We need the blade of a catering can opener. It pierces the lid just inside the rim and then stands still while the can turns past. Staff change it with a screwdriver.

Datum: the lower of two M4 screws, 9.5 mm apart, one above the other. They come through the holder from behind and reach 2.8 mm past its seat. The seat is a groove 14.3 mm wide and 2.5 mm deep that ends at a shoulder 15 mm above the datum. The holder backs the blade down to -11.

The can's rim stops at -12, with its seam just below, and the point must go at least 10 mm deeper than that stop. The blade's front face presses the seam against a toothed wheel with 450 N.

Cans are 80 to 157 mm across. Loads: 400 N sideways in the cut, 250 N upward when piercing. Food acids and hot detergent. 4,000 a year.

Edge life and washing call for 420 stainless, laser-cut, tapped, hardened, and ground last. It is 3 mm thick, so the 2.8 mm of screw that enters ends just inside the face that meets the seam.

The blade is 14 mm wide and fits the groove with 0.3 mm of play. The groove's sides take the 400 N, and the top end bears on the shoulder when piercing, so the screws only hold it in.

The point reaches 24 mm below the datum, 12 below the rim's stop. It is symmetrical, about 57 degrees between its edges. Toward the lid the edges are bevelled at 30 degrees. Toward the seam they are relieved by 0.7 mm at 15 degrees: an 80 mm can curves about 0.55 mm across the blade at the seam's height, so the seam rides on the flat and not on the edges. A 0.2 mm land keeps the edges from being too thin.

CAD program (OpenSCAD, mm):

```openscad
// Knife. Tapped for its two screws. The point is bevelled toward the lid and relieved toward the seam, which rides on the flat between.

$fn = 96;
eps = 0.01;

KNIFE_T = 3;
KNIFE_TIP = 11;
KNIFE_SHOULDER = 24;
KNIFE_W = 14;
KNIFE_TOP = 50;
KNIFE_BEVEL = 30;
KNIFE_LAND = 0.2;
KNIFE_RELIEF = 0.7;  // it keeps the edges off the seam, down to cans of 70
RELIEF_ANGLE = 15;
KNIFE_GRINDS = [[KNIFE_RELIEF + KNIFE_LAND, KNIFE_BEVEL], [KNIFE_RELIEF, -RELIEF_ANGLE]];  // height at the edge, angle
KNIFE_SCREW_Z = 35;
KNIFE_SCREW_D = 4;
KNIFE_SCREW_PITCH = 9.5;
KNIFE_HOLES = [[0, 0], [0, KNIFE_SCREW_PITCH]];
KNIFE_POINT = [
    [-KNIFE_W / 2, KNIFE_SHOULDER - KNIFE_SCREW_Z],
    [0, KNIFE_TIP - KNIFE_SCREW_Z],
    [KNIFE_W / 2, KNIFE_SHOULDER - KNIFE_SCREW_Z]
];
KNIFE_CORNER_R = 1;

// Its top end bears on the holder's shoulder.
module knife_blank() {
    top = KNIFE_TOP - KNIFE_SCREW_Z;
    linear_extrude(KNIFE_T)
        hull() {
            polygon(KNIFE_POINT);
            for (side = [-1, 1])
                translate([side * (KNIFE_W / 2 - KNIFE_CORNER_R), top - KNIFE_CORNER_R])
                    circle(KNIFE_CORNER_R);
        }
}

// Height of a grind at a distance x in from the edge.
function grind_z(grind, x) = grind[0] + x * tan(grind[1]);

// The room left between the two grinds of the edge from a to b, open toward the middle of the knife.
module ground_edge(a, b) {
    d = b - a;
    bevel = KNIFE_GRINDS[0];
    relief = KNIFE_GRINDS[1];
    reach = KNIFE_TOP;
    translate([a[0], a[1], 0])
        rotate([90, 0, atan2(d[0], -d[1])])
            linear_extrude(2 * reach, center = true)
                polygon([
                    [-eps, grind_z(relief, -eps)],
                    [reach, grind_z(relief, reach)],
                    [reach, grind_z(bevel, reach)],
                    [-eps, grind_z(bevel, -eps)]
                ]);
}

module knife() {
    difference() {
        intersection() {
            knife_blank();
            ground_edge(KNIFE_POINT[0], KNIFE_POINT[1]);
            ground_edge(KNIFE_POINT[1], KNIFE_POINT[2]);
        }
        for (p = KNIFE_HOLES)
            translate([p[0], p[1], -eps])
                cylinder(d = KNIFE_SCREW_D, h = KNIFE_T + 2 * eps);
    }
}

knife();
```
